- Job: foot of a take-out robot's pedestal, standing on the fixed platen of a moulding press.
- Datum: centre of the foot; x across the press, y toward the mould.
- Below: flat platen with six M16 threads at x = -103, 0, 103 and y = ±92. The platen ends at y = 150.
- Above: a steel hollow section 220 (x) by 140 (y), 8 mm wall, 16 mm outer corners, centred. Four upright ribs, 12 mm thick, stand at x = ±78 and reach from y = ±70 to ±104.
- Load at rest: 1.3 kN m tipping along x; up to 2.9 kN pull at one bolt. An overrun at the end of the robot's travel nearly trebles both for an instant.
- The pedestal must stand flat after all joining heat, and is painted as one unit. The hollow section must not trap liquid.
- 200 a year.

The bolts sit outside the hollow section, so the plate works as a short flange. At a corner bolt, 2.9 kN acts about 23 mm from the column wall on a strip some 39 mm wide. At 15 mm thick that gives about 45 MPa, and under 150 in an overrun. S235 stands both and welds readily.

- Outline 240 x 220 with 8 mm corners. It leaves 8 mm of metal outside the end holes and keeps well inside the platen's edge.
- Six 18 mm holes give M16 bolts 2 mm of play.
- Four 5.5 mm holes, 18 mm either side of the centre both ways, open into the column. They drain it, and they take screws that hold the foot on the mill.

The blank is laser cut and tumbled. Its underside is faced only after the whole frame is welded, because welding pulls the plate out of flat.

The model, in FreeCAD:

```python
"""Base plate."""

import FreeCAD as App
import Part
from FreeCAD import Vector

BASE_L, BASE_W, BASE_T = 240, 220, 15
BASE_HOLE, BASE_HOLES = 18, (103, 184)  # for M16 into the platen
BASE_DRAINS = [Vector(x, y, 0) for x in (-18, 18) for y in (-18, 18)]  # drain the column, and hold the foot on the mill
FIXTURE_D = 5.5

plate = Part.makeBox(BASE_L, BASE_W, BASE_T, Vector(-BASE_L / 2, -BASE_W / 2, 0))
plate = plate.makeFillet(8, [e for e in plate.Edges if abs(e.BoundBox.ZLength - BASE_T) < 0.01])

holes = [
    Part.makeCylinder(BASE_HOLE / 2, BASE_T, Vector(x, y, 0))
    for x in (-BASE_HOLES[0], 0, BASE_HOLES[0])
    for y in (-BASE_HOLES[1] / 2, BASE_HOLES[1] / 2)
]
drains = [Part.makeCylinder(FIXTURE_D / 2, BASE_T, p) for p in BASE_DRAINS]
plate = plate.cut(holes + drains)

result = plate
Part.show(result)
```
